At the end away from the motor, a linear axis needs a cover that also steadies its screw. With the datum on the screw's axis at the body's end face, x into the body and z up: the screw ends at x 0.5 and carries a 5 x 11 x 5 mm ball bearing from x 1 to 6, which shifts up to 0.2 mm as the body warms. M2.5 threads lie at y ±13, z −12 and 8, and 2 mm dowels at y ±11.4, z −17.2 stand 2.5 mm out of the body, which spans z −20 to 12. A rubber stop ring, 14.2 mm across and 6 mm long, must have its face at x 12.5 and take 80 N, the drive's peak thrust. A 16 mm cover strip at z 11.6, over a 10 mm slot, is held by two M2.5 set screws at x 2.1, y ±4.5. Sealing air enters through an M5 port at z −12. Yearly need: 4,000.

The bearing must be free to move along the screw, so its 11 mm bore runs from x 0.5 to 6.5 and leaves 0.5 mm at each end, more than the 0.2 mm of heat growth. The bore sits in a boss that reaches 9 mm into the body. That keeps the plate outside only 4.5 mm thick. The boss's mouth also takes the stop ring, 2.5 mm deep.

Die-cast A380 gives boss, strip tongue and screw notches in one shot. The joint, bearing bore and dowel holes all face the body, so one clamping machines them and the dowels put the bore on the screw's axis.

The notches are 2.8 mm deep and swallow the 2.5 mm screw heads. A 1 mm boss inside the plate lengthens the M5 air thread to 5.5 mm. The tongue is 3 mm thick, with a ramped anvil opposite that slips under the strip.

CAD program (CadQuery, mm):

```python
"""Far cap."""

import math
import cadquery as cq

STROKE = 400
CAST_DRAFT, CORE_DRAFT, CAST_R, STOCK = 0.5, 1.5, 0.8, 0.4  # die castings: draft outside and inside, inside corners, stock
LEAD_IN = 0.3
CLEARANCE = {2: 2.4, 2.5: 2.9, 3: 3.4}
PROFILE_L = STROKE + 90
SEAT_Z = 11.6
SLOT_W = 10  # under the strip
PORT_Y = 13
PORT_Z = (-12, 8)
CAP_SCREWS = [(side * PORT_Y, z) for side in (-1, 1) for z in PORT_Z]
DOWELS = [(-11.4, -17.2), (11.4, -17.2)]
DOWEL_D = 2
DOWEL_OUT = 2.5
HOME_X = 47.5
BODY_L = 60
FLOAT_D, FLOAT_W, FLOAT_X = 11, 5, -6  # floating bearing; x from the far cap's joint
PAD_D = 13.8
PAD_SEAT = 2.5
PAD_PROUD = 3.5
CAP_W, CAP_TOP, CAP_BOTTOM = 30.2, 15.6, -19.7
FAR_CAP_T = 4.5
TONGUE_W, TONGUE_L, TONGUE_Z, TONGUE_T, TONGUE_ARC = 18.4, 4.5, 16.3, 3, (1.7, 3.7)
STRIP_SCREW_X = 2.1
STRIP_SCREW_Y = 4.5
ANVIL_RAMP = 1  # leads the anvil in under the strip
LAND_Y, LAND_Z, RELIEF = 10.7, -16.3, 0.1  # the joint is milled outside these, and cast back within them
NOTCH_W = 6.2
FAR_NOTCH = 2.8
FAR_BOSS_D = 17
FAR_BOSS_L = PROFILE_L - STROKE - HOME_X - BODY_L / 2 - PAD_PROUD
AIR_PORT_Z = -12  # M5, for sealing air
AIR_BOSS = (7.5, 1)
FLOAT_SEAT = -FLOAT_X - FLOAT_W - 0.5  # floor of the floating bearing's bore


def ahead(x, y=0, z=0):
    """A workplane across the screw that looks along +x."""
    return cq.Workplane("YZ", origin=(x, y, z))


def back(x, y=0, z=0):
    """A workplane across the screw that looks along -x."""
    return cq.Workplane(cq.Plane((x, y, z), (0, -1, 0), (-1, 0, 0)))


def slant(length, angle):
    return length * math.tan(math.radians(angle))


def turned(points):
    """Revolves a half section, (x, radius), about X."""
    return cq.Workplane("XY").polyline(points).close().revolve(360, (0, 0, 0), (1, 0, 0))


def rounded(width, height, r):
    return cq.Sketch().rect(width, height).vertices().fillet(r)


# The plate. The joint is at x = 0; boss and tongue reach into and over the profile.
plate = (
    back(0, 0, (CAP_TOP + CAP_BOTTOM) / 2)
    .placeSketch(rounded(CAP_W, CAP_TOP - CAP_BOTTOM, 0.6))
    .extrude(FAR_CAP_T, taper=CAST_DRAFT)
)
relief = (
    back(0, 0, (CAP_TOP - 2 + LAND_Z) / 2)
    .rect(2 * LAND_Y, CAP_TOP - 2 - LAND_Z)
    .extrude(RELIEF)
)

boss_r = FAR_BOSS_D / 2
boss = (
    turned([
        (-1, 0),
        (-1, boss_r + 0.6),
        (-RELIEF, boss_r + 0.6),
        (-RELIEF, boss_r),
        (FAR_BOSS_L, boss_r - slant(FAR_BOSS_L, CORE_DRAFT)),
        (FAR_BOSS_L, 0),
    ])
    .edges("%CIRCLE")
    .edges(cq.selectors.RadiusNthSelector(1))  # foot of the boss
    .fillet(0.5)
)

# under the strip
anvil = (
    ahead(-RELIEF, 0, SEAT_Z - 2.3)
    .rect(SLOT_W - 0.4, 4.6)
    .extrude(RELIEF + TONGUE_L + ANVIL_RAMP, taper=CAST_DRAFT)
    .faces(">X").edges(">Z").chamfer(ANVIL_RAMP)
)

side, middle = TONGUE_ARC
tongue_outline = (
    cq.Workplane("XY")
    .moveTo(-side, -TONGUE_W / 2 - 0.1)
    .threePointArc((-middle, 0), (-side, TONGUE_W / 2 + 0.1))
    .lineTo(TONGUE_L + 1, TONGUE_W)
    .lineTo(TONGUE_L + 1, -TONGUE_W)
    .close()
    .extrude(2 * TONGUE_Z)
)
tongue = (
    ahead(0, 0, TONGUE_Z - TONGUE_T / 2)
    .rect(TONGUE_W, TONGUE_T)
    .extrude(TONGUE_L, both=True, taper=CAST_DRAFT)
    .intersect(tongue_outline)
)

air_boss = ahead(-RELIEF, 0, AIR_PORT_Z).circle(AIR_BOSS[0] / 2).extrude(AIR_BOSS[1] + RELIEF, taper=5)

cap = plate.cut(relief).union(boss).union(anvil).union(tongue).union(air_boss)

# Seats for the screw heads, open to the sides
for y, z in CAP_SCREWS:
    cap = cap.cut(
        back(FAR_NOTCH - FAR_CAP_T, y + math.copysign(NOTCH_W, y), z)
        .placeSketch(rounded(3 * NOTCH_W, NOTCH_W - 0.1, NOTCH_W / 2 - 0.2))
        .extrude(12, taper=-1)
    )

# Pad seat, floating bearing's bore and the cast pocket behind it
mouth = FAR_BOSS_L - PAD_SEAT
pad_seat = turned([
    (FAR_BOSS_L, 0),
    (FAR_BOSS_L, PAD_D / 2 + LEAD_IN),
    (FAR_BOSS_L - LEAD_IN, PAD_D / 2),
    (mouth, PAD_D / 2),
    (mouth, 0),
])
bore = turned([
    (mouth, 0),
    (mouth, FLOAT_D / 2 + LEAD_IN),
    (mouth - LEAD_IN, FLOAT_D / 2),
    (FLOAT_SEAT, FLOAT_D / 2),
    (FLOAT_SEAT, 0),
])
pocket = (
    turned([(FLOAT_SEAT + STOCK, 0), (FLOAT_SEAT + STOCK, 4.2), (-1.5, 4.1), (-1.5, 0)])
    .edges("<X")
    .fillet(CAST_R)
)
cap = cap.cut(pad_seat).cut(pocket).cut(bore)

# Cap screws
cap = cap.cut(
    ahead(0).pushPoints(CAP_SCREWS).circle(CLEARANCE[2.5] / 2).extrude(-(FAR_CAP_T - FAR_NOTCH + 0.3))
)

# Dowels: drilled, then reamed
drill_r, ream_r, depth = (DOWEL_D - 0.2) / 2, (DOWEL_D + 0.01) / 2, DOWEL_OUT + 0.5
dowel_hole = turned([(0, 0), (0, ream_r), (-depth, ream_r), (-depth, drill_r), (-depth - 0.6 * drill_r, 0)])
for y, z in DOWELS:
    cap = cap.cut(dowel_hole.translate((0, y, z)))

# Strip screws, M2.5
cap = cap.cut(
    cq.Workplane("XY", origin=(0, 0, TONGUE_Z))
    .pushPoints([(STRIP_SCREW_X, -STRIP_SCREW_Y), (STRIP_SCREW_X, STRIP_SCREW_Y)])
    .circle(2.5 / 2)
    .extrude(-(TONGUE_T + 0.9))
)

# Air port
cap = cap.cut(ahead(-FAR_CAP_T, 0, AIR_PORT_Z).circle(5 / 2).extrude(FAR_CAP_T + AIR_BOSS[1] + 1))

result = cap
```
